This piece carries the servo and the cross axle of a small robot's lifting arm, and must keep their gears in mesh under 35 N of tooth force. From the middle of its underside (x forward, y left, z up), the 5.94 mm axle runs along y at x = 30, z = 15.4, with a 26.6 mm gear from y = -32.1 to -22.1 and an arm hub from y = 32.1; the servo's output is at x = 6.1, z = 17.9 and points right, with a 25.4 mm gear from y = -28.4 to -19.4, its ears bear at y = -7.4, its 40.4 × 20 mm body is centred at x = -4.0, and its holes are 49.5 × 10 mm apart. It rests on beams and housings with 1.7 mm studs, 8 mm apart, at x = 8 and 32 and, beyond y = ±24, at x = -32, between rails at y = ±40.1 with 4.9 mm holes at x = -20 and -4, z = 5.8; two motor plugs, 6.0 × 4.4 mm, pass up near x = -21, y = ±25, and one piece is needed.

The teeth try to push servo and axle apart, so one solid piece holds both and the frame around it sees none of that force. I mill it from ABS and ream both bearings in line, because two separate brackets would have to be aligned.

Everything stands on a 3.6 mm plate. Two posts, 10 mm thick and 40.9 mm apart, take the servo's ears on four M4 threads. Two pillars, 6 mm thick, carry the axle in 6 mm bores. The gear overhangs the right one, which sees up to 35 × 54 / 47.8 = 40 N, or about 1.1 MPa in the bore. Behind the bore the pillars are only 2 mm thick, so that a servo screw's head can pass.

The gear reaches down to z = 2.1, below the plate's top, so the front right corner is cut away. Cheeks at both sides take M4 screws through the rails. Eight sockets grip studs and the other studs are only cleared, so it presses on by hand. Two 12 mm holes pass the plugs.

CAD program (build123d, mm):

```python
"""Servo cradle. Carries the servo and both bearings of the lift axle, so that the gears' forces stay within it.

The origin is the middle of the underside. LIFT_AXIS, SERVO_AXIS, CABLE_HOLE and all names that end in _X are places on the robot,
where that origin lies at x = 20, z = 47.8.
"""

import math
from build123d import *

PITCH = 8
PLATE = 3.2  # one level; a beam is three
PLAY = 0.2  # between neighbours
WIDTH = PITCH - PLAY
SOCKET, SOCKET_R, SOCKET_DEEP = 4.8, 1.6, 2  # a made piece grips a few studs in square sockets, so that a hand presses it home
RELIEF_D = 5.2  # and clears the others
HOLE_Z = 5.8
LEAD_IN = 0.3
MODULE = 1
GEAR = 24
TYRE_D = 43.2
AXLE_Z = TYRE_D / 2
GROUND_LEVEL = AXLE_Z - HOLE_Z  # underside of the lowest gearbox beams: level 0
RAIL_LEVEL = 10
OUTER_Y = 44
FLOOR_BEAM_X = (-28, -20, -12)
CROSS_BEAM_X = (28, 52)
HOUSING_X = -28
LIFT_AXIS = (50, 63.2)  # x, z on the robot
LIFT_BORE = 6
LIFT_GEAR_W = 10
SHOE_Y = 32.1
SERVO_L = 40.4
SERVO_END = 10.1
SERVO_HOLES = (49.5, 10)
SERVO_RISE, SERVO_Y = 6, -7.4  # degrees above the lift axis, behind it; face that the ears lie on
SERVO_AXIS = (LIFT_AXIS[0] - GEAR * MODULE * math.cos(math.radians(SERVO_RISE)), LIFT_AXIS[1] + GEAR * MODULE * math.sin(math.radians(SERVO_RISE)))
SERVO_MID_X = SERVO_AXIS[0] + SERVO_END - SERVO_L / 2
CRADLE_X, CRADLE_T, POST_L, POST_T, POST_H, SERVO_PLAY = 20, 3.6, 9, 10, 27, 0.5
PILLAR_T, PILLAR_WALL, PILLAR_BACK = 6, 2.9, 2  # the lift axle's bearings; thinner behind, where a servo screw passes
CHEEK_X, CHEEK_END, CHEEK_H = (0, 16), 6, 10  # holes of the side rails that the cheeks are screwed through; cheek beyond them, height
NOTCH_X, NOTCH_R = 36, 6.5  # under the lift gear
CABLE_HOLE_D, CABLE_HOLE = 12, (-1, 25)  # x, y; the motors' plugs pass
SIZES = {
    "beam_2": (2, 1, 3), "beam_4": (4, 1, 3), "beam_6": (6, 1, 3), "beam_8": (8, 1, 3), "beam_10": (10, 1, 3),
    "beam_12": (12, 1, 3), "beam_14": (14, 1, 3), "beam_16": (16, 1, 3),
    "plate_1x6": (6, 1, 1), "plate_1x8": (8, 1, 1), "plate_1x10": (10, 1, 1), "plate_2x4": (4, 2, 1), "plate_2x8": (8, 2, 1), "plate_2x12": (12, 2, 1),
    "deck_plate": (12, 2, 1), "barrier_plate": (2, 2, 1), "left_housing": (5, 3, RAIL_LEVEL), "right_housing": (5, 3, RAIL_LEVEL),
    "caster_block": (4, 2, 3), "servo_cradle": (9, 10, 1),
}
ON_FLOOR = (Align.CENTER, Align.CENTER, Align.MIN)


def row(count, step=PITCH):
    """Evenly spaced places about zero."""
    return [(k - (count - 1) / 2) * step for k in range(count)]


def level(plates):
    return GROUND_LEVEL + plates * PLATE


def outside(kind):
    """Length, width and height of a studded piece without its studs."""
    long, wide, high = SIZES[kind]
    return long * PITCH - PLAY, wide * PITCH - PLAY, high * PLATE


def grid(kind):
    long, wide, _ = SIZES[kind]
    return [(x, y) for x in row(long) for y in row(wide)]


def sockets(kind):
    """Where its underside grips a stud."""
    if kind in ("caster_block", "barrier_plate"):
        return []
    if kind.endswith("housing"):
        return [(x, y) for x in row(2, 4 * PITCH) for y in row(2, 2 * PITCH)] + [(x - HOUSING_X, 0) for x in FLOOR_BEAM_X[:2]]
    if kind == "deck_plate":
        return [(x, y) for x in row(2, 11 * PITCH) + row(2, 5 * PITCH) for y in row(2)]
    if kind == "servo_cradle":
        return [(x - CRADLE_X, y) for x in CROSS_BEAM_X for y in row(4)]
    return grid(kind)


def reliefs(kind):
    """Where a made piece's underside only clears a stud."""
    if kind == "deck_plate":
        return [(x, y) for x in row(4) for y in row(2)]
    if kind == "servo_cradle":
        on_beams = [(x - CRADLE_X, y) for x in CROSS_BEAM_X for y in row(10) if x < NOTCH_X or y > -3 * PITCH]
        return [at for at in on_beams if at not in sockets(kind)] + [(-4 * PITCH, y) for y in row(10) if abs(y) > 3 * PITCH]
    return [at for at in grid(kind) if at not in sockets(kind)] if kind.endswith("housing") else []


CRADLE_Z, RAIL_INSIDE = level(RAIL_LEVEL), OUTER_Y - WIDTH / 2
CRADLE_AXIS = (LIFT_AXIS[0] - CRADLE_X, LIFT_AXIS[1] - CRADLE_Z)  # x, z
LIFT_SHOULDERS = (LIFT_GEAR_W - SHOE_Y, SHOE_Y)  # y; the lift gear and the arm's left hub stop on them, and run beside the pillars
CRADLE_POSTS = [(SERVO_MID_X - CRADLE_X + x, SERVO_Y + POST_T / 2, POST_L, POST_T, POST_H) for x in row(2, SERVO_L + SERVO_PLAY + POST_L)]
CRADLE_PILLARS = [(CRADLE_AXIS[0] + (PILLAR_WALL - PILLAR_BACK) / 2, y - s * (PLAY + PILLAR_T / 2), PILLAR_BACK + LIFT_BORE + PILLAR_WALL, PILLAR_T, CRADLE_AXIS[1] + LIFT_BORE / 2 + PILLAR_WALL)
                  for s, y in zip((-1, 1), LIFT_SHOULDERS)]
CRADLE_CHEEKS = [(sum(CHEEK_X) / 2 - CRADLE_X, s * (RAIL_INSIDE - PITCH / 2), CHEEK_X[1] - CHEEK_X[0] + 2 * CHEEK_END, PITCH, CHEEK_H) for s in (-1, 1)]
CRADLE_NOTCH = (NOTCH_X - CRADLE_X, LIFT_SHOULDERS[0] + PLAY)  # its inner corner
CRADLE_OUTLINE = [(-outside("servo_cradle")[0] / 2, -RAIL_INSIDE), (CRADLE_NOTCH[0], -RAIL_INSIDE), CRADLE_NOTCH, (outside("servo_cradle")[0] / 2, CRADLE_NOTCH[1]),
                  (outside("servo_cradle")[0] / 2, RAIL_INSIDE), (-outside("servo_cradle")[0] / 2, RAIL_INSIDE)]
CRADLE_SCREWS = [(SERVO_MID_X - CRADLE_X + x, SERVO_AXIS[1] - CRADLE_Z + z) for x in row(2, SERVO_HOLES[0]) for z in row(2, SERVO_HOLES[1])]
CHEEK_SCREWS = [(x - CRADLE_X, HOLE_Z) for x in CHEEK_X]
CRADLE_CABLES = [(CABLE_HOLE[0] - CRADLE_X, y) for y in row(2, 2 * CABLE_HOLE[1])]

with BuildPart() as cradle:
    with BuildSketch() as base:
        Polygon(*CRADLE_OUTLINE, align=None)
        fillet(base.vertices().sort_by_distance(CRADLE_NOTCH)[0], NOTCH_R)
        with Locations(*CRADLE_CABLES):
            Circle(CABLE_HOLE_D / 2, mode=Mode.SUBTRACT)
    extrude(amount=CRADLE_T)
    for x, y, long, wide, high in CRADLE_POSTS + CRADLE_PILLARS + CRADLE_CHEEKS:
        with Locations((x, y)):
            Box(long, wide, high, align=ON_FLOOR)
    with BuildSketch():
        with Locations(*sockets("servo_cradle")):
            RectangleRounded(SOCKET, SOCKET, SOCKET_R)
        with Locations(*reliefs("servo_cradle")):
            Circle(RELIEF_D / 2)
    extrude(amount=SOCKET_DEEP, mode=Mode.SUBTRACT)
    with Locations(Plane.XZ.offset(-SERVO_Y)), Locations(*CRADLE_SCREWS):
        Hole(4 / 2, POST_T)  # M4
    with Locations(Plane.XZ), Locations(*CHEEK_SCREWS):
        Hole(4 / 2)  # M4
    with Locations(Plane.XZ), Locations(CRADLE_AXIS):
        Hole(LIFT_BORE / 2)
    mouths = cradle.edges().filter_by(GeomType.CIRCLE).filter_by(lambda edge: abs(2 * edge.radius - LIFT_BORE) < 0.01).group_by(Axis.Y)
    chamfer(mouths[0] + mouths[-1], LEAD_IN)

result = cradle.part
```
